A steel shutter slides up and down behind a serving hatch. This rail guides its right edge.

Datum: the shutter's centre line, the mounting sheet's face, and the lowest stud.
- The shutter is 2 mm thick, lies 4 to 6 mm off the sheet, and its edge is 145 mm from the centre line.
- Over its whole travel that edge sweeps heights from 9 to 539 mm.
- M4 studs stand 152 mm from the centre line at heights 0, 245 and 538 mm.
- The hatch's cut-out reaches 136 mm from the centre line; the sheet's outer edge slants from 168 mm at the lowest stud to 181 mm at the top one.
- Limit switches are clamped on the rail by the two lower studs. They must sit 14 mm off the sheet to see the shutter's foot.

The shutter moves at 80 mm/s with up to 50 N, many times a day, near food, so no grease. Room temperature varies by 20 °C. 180 a year.

Running dry against painted steel calls for a slippery plastic, and acetal also shrugs off splashes. The section is constant but not a stock one, so I mill the groove along acetal strip, saw it to length and drill three holes.

The profile is 20 wide and 14 thick, which sets the switches at their height. Its groove is 2.8 mm wide for the 2 mm sheet, 0.4 mm free on each side, and its floor lies 0.5 mm beyond the shutter's edge. The lips overlap the edge by 7 mm and end 138 mm from the centre line, just clear of the cut-out.

At 565 mm the rail outreaches the swept edge at both ends, so the shutter never leaves the groove.

Acetal grows more than steel: over 538 mm and 20 °C the difference is about 1.1 mm. The holes are therefore 5.5 mm for M4 studs, which also lets the rail be aligned.

The switches cover the two lower holes, but at the top the nut alone would bear on the rail. It is 7 mm across flats, so it would cover only 0.75 mm round the hole, and nothing on one side if the stud stands against the hole's wall. It would sink into the acetal, so I put a 9 mm M4 washer under it. That covers 1.75 mm all round, and still at least 0.8 mm on the narrow side when the stud stands against the wall.

The part in FreeCAD (millimetres):

```python
"""Shutter rail right.

x = 0 is the rail's outer edge, 158 mm from the shutter's centre line, which lies toward -x.
y = 0 is the mounting sheet's face, and z = 0 the rail's lower end, 11 mm below the lowest stud.
At the top stud a 9 mm M4 washer, not drawn here, goes between rail and nut.
"""

import FreeCAD as App
import Part
from FreeCAD import Vector

BACK = Vector(0, 1, 0)
DOOR_T = 1.5
MOUNT_Y = 2 * DOOR_T
SHUTTER_Z = 810
SHUTTER_T = 2
SHUTTER_Y = 7
SHUTTER_STROKE = 245
RAIL_W, RAIL_T, RAIL_GROOVE, RAIL_Z, RAIL_L, RAIL_HOLE, RAIL_STUD_HOLE = 20, 14, 7.5, 555, 565, 6, 5.5
RAIL_STUD_Z = (SHUTTER_Z - SHUTTER_STROKE + 1, SHUTTER_Z + 1, 1104)


def rail_section(hand):
    y = SHUTTER_Y - MOUNT_Y
    y0, y1, x = y - 0.4, y + SHUTTER_T + 0.4, RAIL_W - RAIL_GROOVE
    points = [(0, 0), (RAIL_W, 0), (RAIL_W, y0), (x, y0), (x, y1), (RAIL_W, y1), (RAIL_W, RAIL_T), (0, RAIL_T)][::hand]
    return Part.Face(Part.makePolygon([Vector(hand * u, v, 0) for u, v in points + points[:1]]))


def shutter_rail(hand):
    rail = rail_section(hand).extrude(Vector(0, 0, RAIL_L))
    holes = [Part.makeCylinder(RAIL_STUD_HOLE / 2, RAIL_T + 2, Vector(hand * RAIL_HOLE, -1, z - RAIL_Z), BACK) for z in RAIL_STUD_Z]
    return rail.cut(holes)


result = shutter_rail(-1)
Part.show(result)
```
